We need the lid of the electrical box at the back of a mower, 400 a year. It keeps out rain and carries the controls, which the operator reads and works from behind. Heights are from the box's underside; y runs rearward.

The box is 608 mm wide over its ends and runs from y 288 to 452. Its walls are 139 mm high back to y 366 and then fall at 42 degrees to 61 mm at the rear. A foam gasket on their edges is squeezed to 4 mm. Separate side lips are welded to the lid's ends later, and must pass the box with 1 mm of play. The lid takes an emergency stop for a 22.3 mm hole, an aerial with a 6.3 mm thread, a key switch and a reset button of 19 mm, a gauge of 28 mm, a charging socket of 16 mm and a fault lamp of 12 mm.

The lid follows the walls, so it is one strip with three bends: 90 degrees at the front, 42 at the ridge and 48 at the rear. I cut it by laser from 2 mm DC01, all holes included, and fold it on a press brake. No seam then lies across the top, where water would stand.

Its outer face is 6 mm above the wall edges, 4 for the gasket and 2 for the sheet. It is 610 mm wide, so side lips welded to its ends pass the 608 mm box with 1 mm on each side. The front lip overlaps the wall by 8 mm. The rear lip overlaps by 18 mm, because all the water from the slope runs off there.

The stop button goes on the flat top, where a hand can strike it from any side, and the aerial stands beside it. The other five sit on the slope, facing the operator. Their holes are 0.3 mm over the threads.

The model, in build123d:

```python
"""Box lid. Front lip, flat top, sloping switch panel and rear lip; z = 0 is the box's underside."""

from math import cos, dist, radians, sin, tan
from build123d import *

THIN = 2
BOX_X, BOX_Y, BOX_H, BOX_RIDGE_Y, BOX_SLOPE, LID_LIP = 302, (288, 452), 145, 368, 42, 24
LID_PLAY, LID_FRONT_LIP = 1, 14
LID_X, LID_Y = BOX_X + THIN + LID_PLAY, (BOX_Y[0] - LID_PLAY, BOX_Y[1] + LID_PLAY)  # inside its lips
STOP_AT, AERIAL_AT, PANEL_HOLE = (-88, 328), (21, 325), 22.3  # IEC 60947-5-1 mounting hole
PANEL = {"key": (0, 26, 19, 40), "gauge": (70, 62, 28, 28), "fault": (-70, 62, 12, 28), "reset": (-130, 62, 19, 32), "charge": (130, 62, 16, 28)}  # x, way down the slope, thread, depth
PANEL_PLAY = 0.3


def flange(a, b, out, fold, t, leg, angle=90, radius=None):
    """A bend and its flat leg on the edge a-b of a sheet's inner face: the sheet runs on toward `out` and turns toward `fold`."""
    r, turn = radius or t, radians(angle)
    end = lambda rr, far: (rr * sin(turn) + far * cos(turn), r - rr * cos(turn) + far * sin(turn))
    with BuildPart() as bent:
        with BuildSketch(Plane(a, x_dir=out, z_dir=Vector(out).cross(Vector(fold)))):
            with BuildLine():
                CenterArc((0, r), r, -90, angle)
                CenterArc((0, r), r + t, -90, angle)
                Line((0, 0), (0, -t))
                Polyline(end(r, 0), end(r, leg), end(r + t, leg), end(r + t, 0))
            make_face()
        extrude(amount=dist(a, b), dir=(Vector(b) - Vector(a)).normalized())
    return bent.part


def block(x, y, z, edge=0, mode=Mode.ADD):
    """Adds a box that spans x, y and z, with all edges rounded by `edge`."""
    box = Solid.make_box(*(abs(s[1] - s[0]) for s in (x, y, z)), Plane((min(x), min(y), min(z))))
    add(box.fillet(edge, box.edges()) if edge else box, mode=mode)


def drum(d, a, b, edge=0, mode=Mode.ADD):
    """Adds a cylinder from a to b, with both rims rounded by `edge`."""
    round_bar = Solid.make_cylinder(d / 2, dist(a, b), Plane(a, z_dir=Vector(b) - Vector(a)))
    add(round_bar.fillet(edge, round_bar.edges().filter_by(GeomType.CIRCLE)) if edge else round_bar, mode=mode)


def bore(d, a, b):
    drum(d, a, b, mode=Mode.SUBTRACT)


def under_lid(depth, front, rear):
    """The three corners (y, z) of a line that runs `depth` under the lid's top and sloping panel; z = 0 is the box's underside."""
    slope = radians(BOX_SLOPE)
    return [(front, BOX_H - depth), (BOX_RIDGE_Y - depth * tan(slope / 2), BOX_H - depth), (rear, BOX_H - (rear - BOX_RIDGE_Y) * tan(slope) - depth / cos(slope))]


SLOPE = Plane((0, BOX_RIDGE_Y, BOX_H), x_dir=(1, 0, 0), z_dir=(0, sin(radians(BOX_SLOPE)), cos(radians(BOX_SLOPE))))  # the panel's outer face; its y runs downhill
LID_TOP = under_lid(0, LID_Y[0] - THIN, LID_Y[1] + THIN)

bend, x, under, front = 2 * THIN, LID_X, BOX_H - THIN, LID_Y[0] + THIN
ridge, eave = (bend * tan(radians(a / 2)) for a in (BOX_SLOPE, 90 - BOX_SLOPE))
panel_end = dist(*LID_TOP[1:]) - eave
on_panel = lambda px, py: tuple(SLOPE.from_local_coords((px, py, -THIN)))
with BuildPart() as lid:
    block((-x, x), (front, BOX_RIDGE_Y - ridge), (under, BOX_H))
    add(flange((-x, front, under), (x, front, under), (0, -1, 0), (0, 0, -1), THIN, LID_FRONT_LIP - bend))
    add(flange((-x, BOX_RIDGE_Y - ridge, under), (x, BOX_RIDGE_Y - ridge, under), (0, 1, 0), (0, 0, -1), THIN, panel_end - ridge, BOX_SLOPE))
    add(flange(on_panel(-x, panel_end), on_panel(x, panel_end), SLOPE.y_dir, -SLOPE.z_dir, THIN, LID_LIP - eave, 90 - BOX_SLOPE))
    bore(PANEL_HOLE, (*STOP_AT, under), (*STOP_AT, BOX_H))
    bore(6.5, (*AERIAL_AT, under), (*AERIAL_AT, BOX_H))  # SMA bulkhead
    for px, py, d, _ in PANEL.values():
        bore(d + PANEL_PLAY, on_panel(px, py), tuple(SLOPE.from_local_coords((px, py, 0))))

result = lid.part
```
